A 3.4 kg monitor, 292 mm wide and 502 high, hangs upright between two posts in the back of a robot, and this part ties it to them. From the monitor's centre: its back has the VESA 100 pattern, four M4 threads 100 mm apart both ways. The posts are 40 mm wide, centred at 165 mm to either side, and their faces lie flat behind the monitor. Each has a 6 mm slot at 175 mm from the centre, with M5 slot nuts and locating holes 60 mm above and below. Monitor and posts may be at most 5 mm apart. People lean on the screen with up to 75 N. 300 are needed a year.

The monitor's back and the posts' faces are parallel with under 5 mm between them, so a flat plate suits. I laser cut it from 3.04 mm 5052 aluminium.

It is 368 x 150 mm, which covers the slots at 175 mm and the screws at ±60 with 9 mm and 15 mm to the edges. Four 4.5 mm holes match VESA 100, and four 5.5 mm holes the posts.

Two windows of 70 x 80 mm between monitor screws and posts take out about 90 g. They also make the weakest section, two strips with 70 mm of width together. A 75 N push in the middle bends the plate between the posts' inner edges at 145 mm. At the windows' inner ends that is 37.5 x 70 = 2.6 N m on 108 mm³, or at most 24 MPa. At the screen's upper edge the same push also levers on the strips and gives about 125 MPa, still below a yield of some 190.

The model, in CadQuery:

```python
"""Display plate."""

import cadquery as cq

GAUGE_11 = 3.04
CLEAR = {3: 3.4, 4: 4.5, 5: 5.5, 6: 6.6}
VESA = 100
DISPLAY_PLATE, DISPLAY_SCREWS = (368, 150), (350, 120)

windows = (
    cq.Workplane("XY")
    .rarray(2.2 * VESA, 1, 2, 1)
    .rect(70, 80)
    .extrude(GAUGE_11)
    .edges("|Z")
    .fillet(12)
)

plate = (
    cq.Workplane("XY")
    .rect(*DISPLAY_PLATE)
    .extrude(GAUGE_11)
    .edges("|Z")
    .fillet(6)
    .faces(">Z")
    .workplane(origin=(0, 0, 0))
    .rarray(VESA, VESA, 2, 2)  # VESA 100
    .hole(CLEAR[4])
    .faces(">Z")
    .workplane(origin=(0, 0, 0))
    .rarray(*DISPLAY_SCREWS, 2, 2)
    .hole(CLEAR[5])
    .cut(windows)
)

result = plate
```
